Cleaners fill a robot's 15 litre clean-water tank by hand through a round mouth, and this part closes it and carries the suction coupling. The mouth's rim is the datum: bore 78 mm, rim 96 mm across. The coupling has an M16 barrel 20 mm long, a nut 8 mm thick and 24 mm across flats, and stands 35 mm above its seat with its hose plugged in; the lid over the tank is 33 mm above the rim. The tank is vented elsewhere, so the only loads are splashing water and the pull of a wet hand. Detergent is present. One goes on each of 4,000 machines a year.

It must seal, and come out by hand many times, without a thread to cross or a gasket to lose. A soft plug moulded in one piece of TPE does both.

The plug tapers from 77.6 mm at its foot to 78.8 mm under the flange. It starts easily and ends 0.8 mm wider than the bore, a squeeze of 1%. Its wall is about 3 mm, thin enough to give. The flange is 98 mm across, so it covers the rim and stops the plug.

Seated at rim height, the coupling would stand 2 mm into the lid. The middle is therefore a cup whose floor is 7 mm below the rim, which leaves 5 mm free. The floor is 3 mm thick with a 16.2 mm hole, well within the barrel's length with its nut. A tab reaches 13 mm beyond the flange for the fingers.

The part in CadQuery (millimetres):

```python
"""Clean cap."""

import cadquery as cq

CLEAN_MOUTH_BORE = 78

# A soft plug, 0.8 wider than the tank's mouth, which lies at z = 0.
r = CLEAN_MOUTH_BORE / 2

# A section in (radius, z), revolved about z.
plug = (
    cq.Workplane("XZ")
    .polyline([
        (8.1, -10), (r - 0.2, -10), (r + 0.4, 0), (r + 10, 0),
        (r + 10, 3), (r - 2.7, 3), (r - 3.2, -7), (8.1, -7),
    ])
    .close()
    .revolve(360, (0, 0, 0), (0, 1, 0))
)
plug = plug.faces("<Z").edges(cq.selectors.RadiusNthSelector(-1)).fillet(2)
plug = plug.faces(">Z").edges(cq.selectors.RadiusNthSelector(0)).fillet(1.5)
plug = plug.faces("|Z").faces(">Z[1]").edges(cq.selectors.RadiusNthSelector(-1)).fillet(1)

tab = (
    cq.Workplane("XY")
    .center(0, -r - 11)
    .rect(24, 24)
    .extrude(3)
    .edges("|Z")
    .fillet(8)
)

result = plug.union(tab)
```
